An overhead breaker box, 490 × 244 mm over its open front, needs a door that keeps fingers out (IP20) and opens at least 110° on a hinge at its load end, where the hinge's moving leaf stands 0.1 to 1.6 mm outside the wall and reaches from 18 to 2 mm below the rim. With x from the line end and y from the centre line, a 22 mm wide hasp and a catch come through at y 0 between x 1.5 and 13.3, the catch hooking over the sheet beyond; a 24 mm handle bush sits at (200, −80), and nameplate rivets of 2 mm at (278, ±27) and (412, ±27). A hook stick pulls the handle down with 150 N, a rivet head stands 2.4 mm proud of the line end wall, and 1,500 doors are made a year for dry rooms.

IP20 needs no seal, only an overlap, so the door is a shallow pan whose rim reaches 12 mm down over the box. The rim also stiffens a sheet 502 × 249 mm in size. It is 1.52 mm DC01, with every opening laser-cut flat before the brake folds the four sides.

Along the long sides the rim clears the box by 0.9 mm. At the line end it stands 7 mm off, which clears the rivet head by 4.6 mm. At the load end it closes against the hinge leaf and laps it by 10 mm, enough for the welds. The bends stop 2 mm short of each corner, so that they do not run into each other.

The slot for hasp and catch is 14.5 × 25 mm. Its inner edge lies 0.4 mm from the catch's upright, so the catch's ledge has metal to hold. The bush's hole is 24.2 mm.

The model, in CadQuery:

```python
"""Door."""

import cadquery as cq

LEAF = 0.76
SHEET = 1.52
PLATE = 3.04
SIDES = (1, -1)
LENGTH = 490
WIDTH = 244
DOOR_RIM = 12
DOOR_PLAY = 0.9
DOOR_END = -7
HINGE_PIN = 4
HINGE_PLAY = 0.2
HINGE = (LENGTH + SHEET + (HINGE_PIN + HINGE_PLAY) / 2, 182)
SPACER = 8
CATCH_X = SHEET + PLATE + SPACER + LEAF / 2
LABEL_X = 345
NAMEPLATE_RIVETS = [(LABEL_X + 67 * i, 27 * j) for i in SIDES for j in SIDES]
SHAFT = (200, -80)
BUSH_D = 24


def rounded(plane, axis, middle, size, top, width, r):
    """A bar along the axis, from the rim to the top, with its two upper edges rounded."""
    return (
        cq.Workplane(plane, origin=(middle, 0, 0))
        .center(0, (top - DOOR_RIM) / 2)
        .rect(size, top + DOOR_RIM)
        .extrude(width / 2, both=True)
        .faces(">Z")
        .edges("|" + axis)
        .fillet(r)
    )


def bent(plane, axis, middle, size, width, r):
    """Sheet bent down at both ends; size is between the middle lines of the rims, r the inside radius."""
    outside = rounded(plane, axis, middle, size + SHEET, SHEET, width, r + SHEET)
    inside = rounded(plane, axis, middle, size - SHEET, 0, width, r)
    return outside.cut(inside)


y = WIDTH / 2 + DOOR_PLAY + SHEET / 2
x0, x1 = DOOR_END - SHEET / 2, HINGE[0] - HINGE_PIN / 2 + SHEET / 2
relief = 2
middle = (x0 + x1) / 2

door = bent("YZ", "X", middle, 2 * y, x1 - x0 - 2 * relief, r=0.8)
door = door.union(bent("XZ", "Y", middle, x1 - x0, 2 * (y - relief), r=0.8))

# for hasp and catch
catch_slot = (
    cq.Workplane("XY")
    .center(CATCH_X / 2, 0)
    .rect(CATCH_X + 2 * 0.8, 25)
    .extrude(SHEET)
    .edges("|Z")
    .fillet(1)
)
shaft_hole = cq.Workplane("XY").center(*SHAFT).circle((BUSH_D + 0.2) / 2).extrude(LENGTH, both=True)
rivet_holes = cq.Workplane("XY").pushPoints(NAMEPLATE_RIVETS).circle(2.1 / 2).extrude(LENGTH, both=True)

result = door.cut(catch_slot).cut(shaft_hole).cut(rivet_holes)
```
